We need the catch that holds a spraying drone's lift-out tank down; 4,000 a year. One sits under each side beam, and a gloved hand must free the tank with half a turn.

Take the pivot axis as datum. It is the centre line of a beam 25 mm wide, with a flat underside. The pivot is a 6 mm shoulder screw, 8 mm long under its head, used with a 1.6 mm washer. The tank's flank is 28.5 mm from the axis and has a groove that reaches in to 36 mm. The groove's ledge lies 7.9 mm below the beam, but moulding moves it by up to 1.3 mm.

An index plunger locks the catch shut and open: M6 body, 6 mm long, with a 3 mm pin that reaches 5 mm further. The beam has holes for the pin 20 mm from the axis, both ways along the beam.

A full tank weighs 215 N, shared by two catches, and must stay in if the machine is turned over. Expect fertiliser spray.

The ledge decides the thickness. The shoulder leaves 8 − 1.6 = 6.4 mm, so a 6 mm plate turns freely with 0.4 mm of play. Its underside hangs 6.4 mm below the beam at most, 1.5 mm clear of the nominal ledge and still clear of the worst one. Six millimetres also matches the plunger's thread.

I laser-cut it from 5052, which stands up to spray, then drill, tap, tumble and anodise it.

The tongue is 24 mm wide and reaches 34.5 mm from the pivot, 6 mm past the tank's flank. Turned over, the tank presses it up against the beam. It overhangs the beam by 22 mm, so 108 N gives 108 × 22/144 = 17 MPa.

Behind the pivot the plate ends at 12 mm, inside the beam's half width of 12.5. After half a turn nothing stands in the tank's way. A 16 mm wide arm at right angles carries the plunger under the beam, 20 mm from the pivot.

The model, in build123d:

```python
"""Tank keeper."""

import math
from collections import namedtuple
from build123d import *

SIDE_X = 165.5
KEEPER_IN, KEEPER_W, KEEPER_T, KEEPER_CATCH, KEEPER_PIVOT = 131, 24, 6, 20, (6, 8)  # turn-buttons on shoulder screws hold the tank down
PLUNGER_THREAD = (6, 6)


def tan(angle):
    return math.tan(math.radians(angle))


def outline(points, plane=Plane.XY, radius=0):
    """A polygon with rounded corners; a point's third number is a radius of its own."""
    area = sum(a[0] * b[1] - a[1] * b[0] for a, b in zip(points, [*points[1:], points[0]]))
    with BuildSketch(plane) as sketch:
        Polygon(*[p[:2] for p in (points if area > 0 else points[::-1])], align=None)
        for x, y, *own in points:
            if own or radius:
                fillet(sketch.vertices().sort_by_distance((x, y))[0], own[0] if own else radius)
    return sketch.sketch


def stadium(length, width, plane=Plane.XY, at=(0, 0), turn=0):
    with BuildSketch(plane) as sketch:
        with Locations(at):
            SlotOverall(length, width, rotation=turn)
    return sketch.sketch


def turned(points, radius=0):
    """A solid of revolution about z, from its (radius, z) section."""
    with BuildPart() as part:
        revolve(outline(points, Plane.XZ, radius), Axis.Z)
    return part.part


def rod(d, start, way, length):
    return Solid.make_cylinder(d / 2, length, Plane(start, z_dir=way))


def bore(d, start, way, depth, point=118):
    """What a drill takes out: the full diameter to that depth, and its point."""
    return Plane(start, z_dir=way) * turned([(0, 0), (d / 2, 0), (d / 2, depth), (0, depth + d / 2 / tan(point / 2))])


PITCH = {2: 0.4, 3: 0.5, 4: 0.7, 5: 0.8, 6: 1}
Drilled = namedtuple("Drilled", "at way d depth kind sink", defaults=["plain", 0])


def drill_depth(hole):
    return hole.depth + 3 * PITCH[hole.d] * (hole.kind == "blind") if hole.kind in ("tap", "blind") else hole.depth


def drilled(holes):
    """What the holes take out of a piece."""
    cuts = []
    for hole in holes:
        if hole.kind == "blind":
            cuts.append(rod(hole.d, hole.at, hole.way, hole.depth) + bore(hole.d - PITCH[hole.d], hole.at, hole.way, drill_depth(hole)))
        else:
            cuts.append(bore(hole.d, hole.at, hole.way, hole.depth))
        if hole.sink:
            cuts.append(Solid.make_cone(hole.sink / 2, 0, hole.sink / 2, Plane(hole.at, z_dir=hole.way)))
    return cuts


def down(places, z, d, depth, kind="plain"):
    return [Drilled((x, y, z), (0, 0, -1), d, depth, kind) for x, y in places]


KEEPER_HOLES = [*down([(0, 0)], KEEPER_T, KEEPER_PIVOT[0] + 0.1, KEEPER_T + 1), *down([(0, KEEPER_CATCH)], KEEPER_T, PLUNGER_THREAD[0], KEEPER_T + 2, "tap")]


def keeper_outline():
    """The tongue points at the tank, and the arm with the plunger lies under the beam."""
    reach, arm = SIDE_X - KEEPER_IN, 16
    with BuildSketch() as sketch:
        add(stadium(reach + KEEPER_W / 2, KEEPER_W, at=((KEEPER_W / 2 - reach) / 2, 0)))
        add(stadium(KEEPER_CATCH + arm, arm, at=(0, KEEPER_CATCH / 2), turn=90))
    return sketch.sketch


sketch = keeper_outline()
thickness = KEEPER_T
holes = KEEPER_HOLES

with BuildPart() as part:
    extrude(sketch, thickness)
    if holes:
        add(drilled(holes), mode=Mode.SUBTRACT)

result = part.part
```
